A toothed belt drives the indexing gearbox of a table machine. It runs in a cabinet whose doors have no safety switch, so the belt needs a cover of its own.

- Datum: the gearbox's side face is w = 0, with w outward. A motor plate 329 mm long (u), 121 mm high (v) and 10 mm thick lies on that face. Seen from outside, u starts at its right-hand end and v at its lower edge.
- Both pulleys are 62 mm over their flanges, at u = 94, v = 85 and at u = 267, v = 61. They and their shafts reach w = 50; the flanges start at w = 31.
- A round bearing cover, 90 mm across and 8 mm proud of the gearbox, is centred on the first pulley. The plate is cut away round it, 100 mm wide and open at the top.
- To tension the belt, the plate slides 4 mm each way along u. The first pulley and the bearing cover stay put. Three M8 screws clamp the plate, with their heads outward: at u = 22, v = 22 and 105, and at u = 134, v = 22.
- The plate's edges have M4 threads at w = 5: below at u = 74 and 269, and in both ends at v = 60.
- A frame beam stands at w = 100, from v = 85 to 165.
- 12 a year.

What has to be covered is a shallow box shape, so the guard is a tray of 1 mm 5052, laser-cut and bent up on four sides. At a dozen a year that needs no tool.

The inside measures 330 x 122 mm, so the walls close round the edges of the motor plate. At the plate's own 329 x 121 mm there would be no play for the bends; the screws draw the walls in. The plate, and the gearbox behind its cut-out, close the open side of the box. The guard fits wherever the plate is set, but the clamp screws lie under it, so it must come off to tension the belt. Four 4.5 mm holes meet the threads in the plate's edges.

The lower wall and both end walls are 53.5 mm high and stop 0.5 mm short of the gearbox, so they do not rub as the plate slides. Inside, 3 mm is left in front of the pulleys.

The upper wall ends at w = 5, and the bearing cover would still foul it. A notch 63 mm wide and 4 mm deep clears it. At that height the cover is 53 mm wide, so 1 mm remains at either end of the plate's travel.

The beam sets the height of the upper wall and the floor. A wall that ended at w = 0.5 would have to travel 49.5 mm to pass the shafts, and with 6 mm in front of the pulleys the beam would stop the guard after 43 mm. With 3 mm there, it can be drawn out 46 mm. The upper wall then stands 1 mm past the shafts, and the guard drops out below the beam. An earth wire crosses in front of the guard at w = 66, and some cables under the beam hang up to 11 mm in front of its face; the wiring's designer is asked to keep them all behind w = 100.

The shorter wall leaves a gap on each side of the bearing cover, where the plate is cut away. It is a slot 5 mm high and about 18 mm long, and next to the cover, in the notch, a hole 9 mm high and at most 10 mm wide. The first pulley's flanges start 22 mm further out and 14 mm nearer its axis, so they are 26 mm away. That is too near: slot and hole are one opening, which ISO 13857 rates by the narrowest slot that holds it. That slot is 9 mm wide, and asks for 80 mm. The plate's designer is asked to let the cut-out follow the bearing cover, 5 mm from it on either side, so that it is 64 mm wide at the plate's upper edge instead of 100, with sharp corners there. The plate then shuts the slot. What remains is the hole, and behind a square hole of 8 to 10 mm the standard asks for 25 mm.

CAD program (OpenSCAD, mm):

```openscad
// Belt guard. It closes round the motor plate's edges. It lies face down, open side up: x = u - 14, y = v - 165, z = 54 - w.

$fn = 96;
eps = 0.01;

CLEAR_M4 = 4.5;  // ISO 273 clearance hole
CASE_W = 180;
CAM_Y = -80;
MOTOR_PLATE_T = 10;
MOTOR_PLATE_Y = [-315, 14];
MOTOR_PLATE_Z = [-165, -44];
BELT_GUARD_X = 144;
BELT_GUARD_T = 1;
BELT_GUARD_SCREWS = [-255, -60];
BELT_GUARD_END_Z = -105;
BELT_GUARD_PLAY = 0.5;  // round the plate
BELT_GUARD_TOP = 5;     // from the gearbox to the upper wall, which has to pass the shafts
NOTCH_W = 63;           // over the bearing cover
NOTCH_TOP = 9;          // from the gearbox to the notch's floor

module block(xs, ys, zs) {
    translate([xs[0], ys[0], zs[0]])
        cube([xs[1] - xs[0], ys[1] - ys[0], zs[1] - zs[0]]);
}

// Holes that run outwards from points, along the direction at this angle in the XY plane.
module holes(d, depth, angle, points) {
    for (p = points)
        translate(p) rotate([0, 90, angle]) cylinder(d = d, h = depth);
}

// A square bend of inner radius t and its leg, outwards at this angle from the sheet's edge.
module flange(start, length, angle, height, t) {
    step = 360 / $fn;
    translate([start[0], start[1], 0])
        rotate([0, 0, angle])
            rotate([90, 0, 0])
                linear_extrude(length)
                    polygon(concat(
                        [[-t, 0]],
                        [for (i = [0 : $fn / 4]) [2 * t * sin(i * step), 2 * t * (1 - cos(i * step))]],
                        [[2 * t, height], [t, height]],
                        [for (i = [$fn / 4 : -1 : 0]) [t * sin(i * step), 2 * t - t * cos(i * step)]],
                        [[-t, t]]
                    ));
}

// A sheet on z = 0 of these outside sizes, with flanges of the given heights bent up.
module tray(xs, ys, t, left, right, front, back) {
    x0 = xs[0] + 2 * t;
    x1 = xs[1] - 2 * t;
    y0 = ys[0] + 2 * t;
    y1 = ys[1] - 2 * t;
    block([x0, x1], [y0, y1], [0, t]);
    flange([x0, y0], y1 - y0, 180, left, t);
    flange([x1, y1], y1 - y0, 0, right, t);
    flange([x1, y0], x1 - x0, -90, front, t);
    flange([x0, y1], x1 - x0, 90, back, t);
}

// Each wall's outward angle, and its screws' places on the plate's edge
GUARD_SCREWS = [
    [-90, [for (y = BELT_GUARD_SCREWS) [y, MOTOR_PLATE_Z[0]]]],
    [0, [[MOTOR_PLATE_Y[0], BELT_GUARD_END_Z]]],
    [180, [[MOTOR_PLATE_Y[1], BELT_GUARD_END_Z]]]
];

t = BELT_GUARD_T;
front = MOTOR_PLATE_Y[0];
rear = MOTOR_PLATE_Y[1];
low = MOTOR_PLATE_Z[0];
high = MOTOR_PLATE_Z[1];
depth = BELT_GUARD_X - CASE_W / 2;
wall = BELT_GUARD_PLAY + t;  // from the plate's edge to the outside

difference() {
    tray([-rear - wall, wall - front], [low - wall, high + wall], t,
         left = depth - 0.5, right = depth - 0.5, front = depth - 0.5, back = depth - BELT_GUARD_TOP);
    block([-CAM_Y - NOTCH_W / 2, -CAM_Y + NOTCH_W / 2], [high, high + wall + eps], [depth - NOTCH_TOP, depth]);  // clears the bearing cover
    for (s = GUARD_SCREWS)
        holes(CLEAR_M4, wall + eps, s[0], [for (p = s[1]) [-p[0], p[1], depth - MOTOR_PLATE_T / 2]]);
}
```
